A two-stage planetary reducer has a first carrier without bearings of its own. This part takes the torque from that carrier, 0.3 N m in normal work and 0.9 N m in a jam, at 3,250 rpm, to the second stage's three planets, and keeps the carrier central. Along the axis, zero is the first carrier's front face: the carrier is 4 mm thick with a 4 H7 hole. The second carrier's face is 5.2 mm ahead, with a 3 mm hole 3.5 mm deep, and turns at 750 rpm. In between run the planets, with 21 teeth of module 0.3 at 20° and 5.85 mm from the axis. Grease is present throughout. For 200 reducers a year.

Three jobs on one axis suggest one piece: a nose that runs in the second carrier, teeth, and a shank that holds the first carrier. It is turned and hobbed from 16MnCr5 and case hardened, then nose and shank are ground.

The planets call for 18 teeth, with a root of 4.65 mm. Nose and shank are both thinner than that, so the hob can run out at either end, and the teeth's rear face forms a shoulder for the carrier.

The shank is 4.03 mm across and 3.8 mm long, pressed into the 4 mm hole. There is no room for a key, and at its loosest the fit should hold an estimated 1.8 N m, twice the jam's 0.9. The nose is 2.97 mm across and 3 mm long, 0.6 mm short of the hole's bottom. The toothed part is 5.1 mm long and so leaves 0.1 mm of end play between the carriers.

The shank has a relief groove at the shoulder, 0.3 mm wide and 0.1 mm deep. In a plain corner a grinding wheel leaves a radius, and the carrier's hole has no chamfer on that side, so the carrier would stand off its shoulder; 0.1 mm of that would use up the end play. The groove shortens the grip from 3.5 to 3.2 mm and brings the fit down from 2 N m to its 1.8, still twice the jam's torque.

The part in FreeCAD (millimetres):

```python
"""Second sun. z = 0 is the nose's front end, and z runs to the rear; the first carrier's front face, the brief's zero, is at z = 8.1."""

import math
import FreeCAD as App
import Part
from FreeCAD import Vector


SLIP = 0.03
LEAD_IN = 0.3
BACKLASH = 0.02  # taken off each tooth
MODULE = 0.3
SUN_TEETH = 18
SUN_D = MODULE * (SUN_TEETH + 2)
BUSH_L = 5
END_PLAY = 0.1
SUN_PILOT_D = 3
SUN_PILOT_L = 3
SUN_SHANK_D = 4
SUN_SHANK_L = 3.8
SUN_PRESS = 0.03  # this fit carries the first stage's torque
SUN_RELIEF_W = 0.3  # a groove at the shoulder clears the grinding wheel's edge, so that the carrier seats
SUN_RELIEF_DEPTH = 0.1
SUN_RELIEF_D = SUN_SHANK_D + SUN_PRESS - 2 * SUN_RELIEF_DEPTH
SUN_TEETH_Z = (SUN_PILOT_L, SUN_PILOT_L + BUSH_L + END_PLAY)
SUN_L = SUN_TEETH_Z[1] + SUN_SHANK_L
SUN_OUTSIDE = [(SUN_PILOT_D - SLIP - 2 * LEAD_IN, 0), (SUN_PILOT_D - SLIP, LEAD_IN),
               (SUN_PILOT_D - SLIP, SUN_TEETH_Z[0]), (SUN_D, SUN_TEETH_Z[0]), (SUN_D, SUN_TEETH_Z[1]),
               (SUN_RELIEF_D, SUN_TEETH_Z[1]), (SUN_RELIEF_D, SUN_TEETH_Z[1] + SUN_RELIEF_W),
               (SUN_SHANK_D + SUN_PRESS, SUN_TEETH_Z[1] + SUN_RELIEF_W),
               (SUN_SHANK_D + SUN_PRESS, SUN_L - LEAD_IN), (SUN_SHANK_D + SUN_PRESS - 2 * LEAD_IN, SUN_L)]


def half_section(outside):
    """The face that a turned piece is revolved from. The outline is (diameter, z) from front to rear."""
    corners = [*outside, (0, outside[-1][1]), (0, outside[0][1]), outside[0]]
    return Part.Face(Part.makePolygon([Vector(d / 2, 0, z) for d, z in corners]))


def flank(module, teeth, inner, outer, thinner):
    """Radii and half angles along the 20 degree involute of one tooth."""
    pressure = math.radians(20)
    base = module * teeth / 2 * math.cos(pressure)
    half = (math.pi * module / 2 - thinner) / (module * teeth) + math.tan(pressure) - pressure
    first, last = (math.sqrt(max(r / base, 1) ** 2 - 1) for r in (inner, outer))
    rolls = [first + (last - first) * k for k in (0, 0.4, 0.65, 0.85, 1)]
    return [(base * math.hypot(1, roll), half - roll + math.atan(roll)) for roll in rolls]


def polar(r, angle, z):
    return Vector(r * math.cos(angle), r * math.sin(angle), z)


def tooth_gaps(module, teeth, z):
    """The gaps of a spur gear that has a tooth on +x."""
    root, half_pitch = module * (teeth / 2 - 1.25), math.pi / teeth
    side = [(r, half_pitch - a) for r, a in flank(module, teeth, root, module * (teeth / 2 + 1.1), BACKLASH)]
    upper, lower = ([polar(r, way * a, z) for r, a in side] for way in (1, -1))
    foot = [polar(root, way * side[0][1], z) for way in (1, -1)]
    upper_flank = Part.BSplineCurve()
    upper_flank.interpolate(upper)
    lower_flank = Part.BSplineCurve()
    lower_flank.interpolate(lower)
    outline = [
        Part.LineSegment(foot[0], upper[0]),
        upper_flank,
        Part.Arc(upper[-1], Vector(side[-1][0], 0, z), lower[-1]),
        lower_flank,
        Part.LineSegment(lower[0], foot[1]),
        Part.Arc(foot[1], Vector(root, 0, z), foot[0]),
    ]
    gap = Part.Face(Part.Wire([curve.toShape() for curve in outline]))
    return Part.Compound([gap.rotated(Vector(0, 0, 0), Vector(0, 0, 1), (k + 0.5) * 360 / teeth) for k in range(teeth)])


gear = half_section(SUN_OUTSIDE).revolve(Vector(0, 0, 0), Vector(0, 0, 1), 360)
# the seam of the turned faces lies in a gap, so that it splits no tooth
gear.rotate(Vector(0, 0, 0), Vector(0, 0, 1), 180 / SUN_TEETH)
gaps = tooth_gaps(MODULE, SUN_TEETH, SUN_TEETH_Z[0]).extrude(Vector(0, 0, SUN_TEETH_Z[1] - SUN_TEETH_Z[0]))

result = gear.cut(gaps)
Part.show(result)
```
